An operator sets four clamping jaws by handwheel and needs to read each jaw's place to the nearest few millimetres, so that all four stand alike. This part lies on a flat steel guard, 60 mm wide and 390 mm long, over the jaw's screw; with work 330 mm square in the jaws, a reference edge on the jaw starts 3 mm from the guard's inner end and travels 295 mm outward along it. Without that work the jaw runs 41 mm further in. The guard has one M4 thread on its centreline, 372 mm from its inner end. Spatter, grinding dust and gloves wear at it, and 600 are made a year.

Printed or painted marks would soon be lost to spatter and wiping, so the marks are engraved in 304 stainless steel, which needs no paint.

The strip's inner end is zero, and lies 50 mm further in than the jaw's edge on the 330 mm work. A strip that started at that edge would give no reading on smaller work, for which the jaws stand up to 41 mm further in. So a jaw reads 9 when it is fully in, 50 on the 330 mm work and 345 at the end of its travel. The guard has to reach in as far, or the strip's first 47 mm would hang free: its designer is asked to start it 50 mm further in, at 440 mm long, and to leave the M4 thread where it is, then 422 mm from the inner end. Marks stand every 10 mm up to 350 mm, past the end of travel. Every fifth is 14 mm long and the others 8 mm, so the eye counts in fifties. They are 0.3 mm wide and 0.3 mm deep, a third of the 0.91 mm sheet.

At 28 mm wide the strip leaves 16 mm of the guard free on each side. It is 430 mm long, which leaves room beyond the last mark for one 4.5 mm hole. The M4 screw there fixes its place, and glue holds the rest flat.

Engraving and outline are done by the same laser in one clamping, so the marks stay true to the zero end.

CAD program (CadQuery, mm):

```python
"""Scale."""

import cadquery as cq

CLEAR = {3: 3.4, 4: 4.5, 5: 5.5, 6: 6.6, 8: 9, 10: 11, 12: 13.5, 16: 18, 20: 22}  # ISO 273 medium, except M16, which has 17.5 there
BLOCK_R = 640
BLOCK_L = 44.45
BAR_R = 240  # inner end of the guard, far enough in for jaws on work smaller than 330

BLOCK_X = BLOCK_R + BLOCK_L / 2
SCALE_SCREW = BLOCK_X
SCALE_R, SCALE_L, SCALE_W = BAR_R + 3, 430, 28
TICKS = [(10 * k, 14 if k % 5 == 0 else 8) for k in range(1, 36)]

strip = (
    cq.Workplane("XY")
    .box(SCALE_L, SCALE_W, 0.91, centered=(False, True, False))
    .faces(">Z")
    .workplane(origin=(0, 0, 0))
    .pushPoints([(SCALE_SCREW - SCALE_R, 0)])
    .hole(CLEAR[4])
)

for length in (8, 14):
    strip = (
        strip.faces(">Z")
        .workplane(origin=(0, 0, 0))
        .pushPoints([(u, 2 - SCALE_W / 2 + length / 2) for u, l in TICKS if l == length])
        .rect(0.3, length)
        .cutBlind(-0.3)
    )

result = strip
```
